- Corner upright of a welded cabinet frame for a resin dispensing machine.
- Datum: top of the foot plate. The plate offers a 50 x 50 mm land at the cabinet's outer corner.
- The frame's top is 545 mm above the datum.
- Two rails, 30 mm wide and 50 mm deep, meet the post at right angles at each end. They lie flush with its outer faces, from -25 to +25 mm and from 495 to 545 mm.
- Load: the filled, loaded machine weighs 490 kg. On an uneven floor it can rock on two feet, 2.4 kN each.
- The levelling foot stands 37 mm inward of the post's centre in both directions.
- Indoors, with resin splashes; coated together with the frame.
- 240 a year.

The post has to fill a 50 x 50 mm land and give two rails flat faces to butt against, so square tube is the natural section. It is S235, sawn square to 545 mm, with no other work.

The wall is 2 mm. The section has about 374 mm², so 2.4 kN gives 6 MPa. The offset foot adds 2.4 kN x 37 mm = 89 N m about each axis. With a section modulus of 5,700 mm³ that is 16 MPa each, 32 MPa at the corner. The total is about 38 MPa even if the rails took none of the moment, far below the 235 MPa yield.

A heavier wall would add mass for no use. The ends stay plain: the foot plate closes the lower one, and the rails need no notches.

The model, in FreeCAD:

```python
"""Post."""

import FreeCAD as App
import Part
from FreeCAD import Vector
import math

Z_BASE = 110
Z_FRAME = 680
POST = 50
TUBE_WALL = 2
TUBE_R = 4
FOOT_PLATE_T = 25


def span(size, mid=0):
    return mid - size / 2, mid + size / 2


def plate(us, vs, radius):
    """A rectangular face in XY with rounded corners."""
    (u0, u1), (v0, v1) = us, vs
    k = radius * (1 - math.sqrt(0.5))
    return Part.Face(Part.Wire([
        Part.makeLine(Vector(u0 + radius, v0, 0), Vector(u1 - radius, v0, 0)),
        Part.Arc(Vector(u1 - radius, v0, 0), Vector(u1 - k, v0 + k, 0), Vector(u1, v0 + radius, 0)).toShape(),
        Part.makeLine(Vector(u1, v0 + radius, 0), Vector(u1, v1 - radius, 0)),
        Part.Arc(Vector(u1, v1 - radius, 0), Vector(u1 - k, v1 - k, 0), Vector(u1 - radius, v1, 0)).toShape(),
        Part.makeLine(Vector(u1 - radius, v1, 0), Vector(u0 + radius, v1, 0)),
        Part.Arc(Vector(u0 + radius, v1, 0), Vector(u0 + k, v1 - k, 0), Vector(u0, v1 - radius, 0)).toShape(),
        Part.makeLine(Vector(u0, v1 - radius, 0), Vector(u0, v0 + radius, 0)),
        Part.Arc(Vector(u0, v0 + radius, 0), Vector(u0 + k, v0 + k, 0), Vector(u0 + radius, v0, 0)).toShape(),
    ]))


def tube(w, h, length):
    outer = plate(span(w), span(h), TUBE_R).extrude(Vector(0, 0, length))
    inner = plate(span(w - 2 * TUBE_WALL), span(h - 2 * TUBE_WALL), TUBE_R - TUBE_WALL).extrude(Vector(0, 0, length))
    return outer.cut(inner)


post = tube(POST, POST, Z_FRAME - Z_BASE - FOOT_PLATE_T)

result = post
Part.show(result)
```
